Beginners fly a small four-rotor craft into walls at 1.5 m/s. This part keeps the blades from touching anything, and is replaced when it breaks.

Datum: craft centre, at the top face of the motor frame, z up.

- Propellers: 40 mm across, at (±26.5, ±26.5); the tips run from z = 7.7 to 8.7.
- Frame: four nodes on the centre lines, 6.6 mm wide, ending 26.9 mm out (25.6 mm over the middle 4.9 mm) and 4.2 mm deep. On each, 24.5 mm out, stands a key 2.2 (radial) x 3.6 x 1.6 mm high.
- A 2.5 x 1 mm cable tie runs round each key's bar. Its head, 4.6 x 4.6 x 3.9 mm, lies below z = 0 from 25.6 mm outward; the tail leaves outward near the frame's underside.
- A board stack on rubber mounts reaches 20.4 mm from the centre and must move freely.
- Room: 115 x 115 mm in plan; nothing below z = -4.2.
- Load: about 20 N on a ring, from any side.
- Storage at 55 °C. Every gram shortens the flight. 100 a year, no tooling budget.

Four rings, open towards the centre, cover just the tips: 46 mm inside for a 3 mm gap, 2 mm thick, and from z = 6.6 to 10. Taller ducts would cost flight time. Concave bridges join neighbouring rings on the outside, and windows between them save mass.

PETG stands the heat, and printing needs no tool. I print it top face down: the rings lie on the bed and arch into four legs, which need no support.

Each leg is 7.8 mm across, 2.7 mm from the blades, and trimmed 21 mm from the centre to leave the stack 0.6 mm. Its 4.8 x 4 mm channel takes the key with 0.2 mm on each side and the strap before and behind it. The tie goes over a bar sunk 0.6 mm below the top.

A toe reaches down outside each node with 0.2 mm of play, so a push from outside bears on the frame, first through the tie's head, and not on the strap. It also hoods that head, and a slot lets the tail out to be cut flush.

The model, in FreeCAD:

```python
"""Guard."""

import math
import FreeCAD as App
import Part
from FreeCAD import Vector

motor_offset = 26.5  # each motor from both centre planes
board_pitch = 25.5  # whoop standard: 25.5 square, turned 45 degrees
stack_radius = board_pitch / math.sqrt(2)
node_radius = 24.5  # guard legs from the centre
tie_width = 2.5
tie_head = 4.6
tie_head_height = 3.9
tie_bar = 2.2  # the bars that a guard tie goes round
tie_slot, tie_groove, tie_room = 1.3, 1.4, 0.15
frame_height = 4.2
node_end = node_radius + tie_bar / 2 + tie_slot
guard_height = 10
ring_radius, ring_wall, ring_height = 23, 2, 3.4
bridge_radius, bridge_wall = 19.3, 1.9
leg_radius, leg_end = 3.9, 29.6
channel_width = 4
toe_width, toe_corner, toe_wall, toe_play = 7, 1.8, 1, 0.2  # the toe reaches down outside the frame's node, and hoods the tie's head
toe_end = node_radius + tie_bar / 2 + tie_head_height + tie_room + toe_wall
bar_sink, bar_height = 0.6, 2.4
arch = [(4.4, 0), (9, 4.5), (16, guard_height - ring_height)]  # distance from a leg, height
guard_chamfer = 0.3
stack_room = 0.6  # between the legs and the floating stack
base_edge = 2.4
cos = lambda a: math.cos(math.radians(a))

O, Z = Vector(0, 0, 0), Vector(0, 0, 1)


def polar(shape):
    """Four copies of a shape, round the centre."""
    return [shape.rotated(O, Z, turn) for turn in range(0, 360, 90)]


def upright(shape):
    """The edges of a shape that run along its height."""
    return [e for e in shape.Edges if e.BoundBox.ZLength > 1]


outer = ring_radius + ring_wall
bridge_centre = Vector(motor_offset + math.sqrt((outer + bridge_radius) ** 2 - motor_offset**2), 0, 0)
motor = Vector(motor_offset, motor_offset, 0)
touch = motor + (bridge_centre - motor).normalize() * outer

window = Part.Face(Part.makePolygon([
    Vector(leg_end, -motor_offset, 0),
    bridge_centre,
    Vector(leg_end, motor_offset, 0),
    Vector(leg_end, -motor_offset, 0),
])).extrude(Vector(0, 0, guard_height))
window = window.cut([
    Part.makeCylinder(outer, guard_height, motor),
    Part.makeCylinder(outer, guard_height, Vector(motor_offset, -motor_offset, 0)),
    Part.makeCylinder(bridge_radius + bridge_wall, guard_height, bridge_centre),
])
window = window.makeFillet(0.5, upright(window))

outline = []
for turn in range(0, 360, 90):
    at = lambda x, y: App.Rotation(Z, turn).multVec(Vector(x, y, 0))
    outline.append(Part.Arc(at(touch.x, -touch.y), at(bridge_centre.x - bridge_radius, 0), at(touch.x, touch.y)).toShape())
    outline.append(Part.Arc(at(touch.x, touch.y), at(*[motor_offset + outer * cos(45)] * 2), at(touch.y, touch.x)).toShape())
guard = Part.Face(Part.Wire(outline)).extrude(Vector(0, 0, guard_height))
ring_hole = Part.makeCylinder(ring_radius, guard_height, motor).rotated(motor, Z, 225)
middle = Part.makeBox(2 * node_radius, 2 * node_radius, guard_height, Vector(-node_radius, -node_radius, 0))
guard = guard.cut(polar(ring_hole) + [middle])
leg = Part.makeCylinder(leg_radius, guard_height, Vector(node_radius, 0, 0))
guard = guard.fuse(polar(leg)).removeSplitter()
guard = guard.makeFillet(2, [e for e in upright(guard) if math.hypot(e.CenterOfMass.x, e.CenterOfMass.y) < leg_end])
stack = Part.makeCylinder(stack_radius + base_edge + stack_room, guard_height).rotated(O, Z, 45)
guard = guard.cut([stack] + polar(window)).removeSplitter()
guard = guard.makeChamfer(guard_chamfer, [e for e in guard.Edges if e.CenterOfMass.z > guard_height - 0.001])

# The rings arch down into the legs
points = [Vector(x, 0, z) for x, z in arch]
trumpet = Part.Face(Part.Wire([
    Part.Arc(*points).toShape(),
    Part.LineSegment(points[-1], Vector(0, 0, arch[-1][1])).toShape(),
    Part.LineSegment(Vector(0, 0, arch[-1][1]), O).toShape(),
    Part.LineSegment(O, points[0]).toShape(),
])).revolve(O, Z, 360)
envelope = Part.makeBox(
    5 * motor_offset, 5 * motor_offset, ring_height,
    Vector(-2.5 * motor_offset, -2.5 * motor_offset, guard_height - ring_height),
)
envelope = envelope.fuse(polar(trumpet.translated(Vector(-node_radius, 0, 0))))
guard = guard.common(envelope).removeSplitter()

# Toes. The tie's head is drawn up into one from below; its tail leaves level, and is cut at the toe's face
toe_start = node_end + toe_play
toe = Part.makeBox(toe_end - toe_start, toe_width, frame_height + 3, Vector(toe_start, -toe_width / 2, -frame_height))
toe = toe.makeFillet(toe_corner, [e for e in upright(toe) if e.CenterOfMass.x > toe_end - 0.01])
toe = toe.makeFillet(0.6, [
    e for e in toe.Edges
    if e.CenterOfMass.z < -frame_height + 0.01 and e.CenterOfMass.x > toe_start + 0.01
])
slope = Part.Face(Part.makePolygon([
    Vector(toe_end + 1, -toe_width, 0.6 - 1),
    Vector(toe_end + 1, -toe_width, 0.6 + 4),
    Vector(toe_end - 4, -toe_width, 0.6 + 4),
    Vector(toe_end + 1, -toe_width, 0.6 - 1),
])).extrude(Vector(0, 2 * toe_width, 0))
head_width = tie_head + 2 * tie_room
head = Part.makeBox(
    tie_head_height, head_width, frame_height,
    Vector(toe_end - toe_wall - tie_head_height, -head_width / 2, -frame_height),
)
tail_width = tie_width + 0.5
tail = Part.makeBox(
    3 * toe_wall, tail_width, tie_groove + tie_room,
    Vector(toe_end - 1.5 * toe_wall, -tail_width / 2, -frame_height),
)
toe = toe.cut(slope).cut(head).cut(tail)
guard = guard.fuse(polar(toe)).removeSplitter()

# A channel through each leg takes the tie and the frame's key
channel_length = tie_bar + 2 * tie_slot
channel = Part.makeBox(
    channel_length, channel_width, guard_height,
    Vector(node_radius - channel_length / 2, -channel_width / 2, 0),
)
channel = channel.makeFillet(1.4, [e for e in upright(channel) if e.CenterOfMass.x < node_radius])
channel = channel.makeFillet(0.7, [e for e in upright(channel) if e.CenterOfMass.x > node_radius])
guard = guard.cut(polar(channel))

bar_top = guard_height - bar_sink
bar = Part.makeBox(
    tie_bar, channel_width + 1, bar_height,
    Vector(node_radius - tie_bar / 2, -(channel_width + 1) / 2, bar_top - bar_height),
)
bar = bar.makeChamfer(0.65, [
    e for e in bar.Edges
    if e.CenterOfMass.z > bar_top - 0.01 and e.BoundBox.YLength > channel_width
])
guard = guard.fuse(polar(bar)).removeSplitter()

result = guard
Part.show(result)
```
